- Finishes the top of a candle lantern's chimney, hiding its raw rim while letting hot gas out.
- The chimney is a square tube, 40 mm outside, with 0.6 mm walls and outside corner radii of 1.8 mm.
- Two 5 mm holes in opposite walls hold a wire handle. Their upper edges lie 8.3 mm below the rim and must stay free.
- When the handle is raised, its legs pass 25 mm from the chimney's centre.
- The gas from one candle leaves through it. Allow an outlet of at least 500 mm².
- It carries no load beyond knocks, but people touch it when cold, so no sharp corners.
- Hot, and sometimes damp.
- Yearly need: 20,000.

A shallow square lid with a skirt covers the rim and locates itself. I draw it from 0.6 mm DC01 steel, so the corners close without seams, then restrike it to its small radii, trim and pierce it.

It is 41.7 mm square outside, which leaves 0.25 mm of play a side over the tube. Inside, the corners have a 1.5 mm radius and still clear the tube's 1.8 mm corners. The skirt is 4.5 mm deep overall. It laps the chimney by nearly 4 mm and ends more than 4 mm above the handle's holes. The raised legs also pass clear of it by about 4 mm.

The vent is a round hole of 28 mm, or 616 mm², which is more than the 500 mm² asked for. A round punch is simple, and the rim left around the hole keeps the top stiff. The cap is tacked to the chimney and painted with the body.

The part in OpenSCAD (millimetres):

```openscad
// Cap.

$fn = 96;

T = 0.6;
CHIMNEY = 40;
SKIRT = 4.5;
CAP_PLAY = 0.25;            // a side
VENT_D = 28;
CAP_R = 0.6;                // inside radii of its edges and corners
CAP_CORNER = 1.5;
CAP = CHIMNEY + 2 * (CAP_PLAY + T);
eps = 0.01;

// A round post with its top edge filleted.
module corner_post(r, edge_r, top, bottom) {
    rotate_extrude()
        polygon(concat(
            [[0, bottom], [r, bottom]],
            [for (a = [0 : 360 / $fn : 90])
                [r - edge_r + edge_r * cos(a), top - edge_r + edge_r * sin(a)]],
            [[0, top]]
        ));
}

// The outside of the cap, or what lies `inset` inside it.
module cap_form(inset = 0, depth = SKIRT) {
    r = CAP_CORNER + T - inset;
    c = CAP / 2 - inset - r;
    hull()
        for (x = [-c, c], y = [-c, c])
            translate([x, y, 0])
                corner_post(r, CAP_R + T - inset, -inset, -depth);
}

difference() {
    cap_form();
    cap_form(T, SKIRT + eps);
    translate([0, 0, -T - eps])
        cylinder(d = VENT_D, h = T + 2 * eps);
}
```
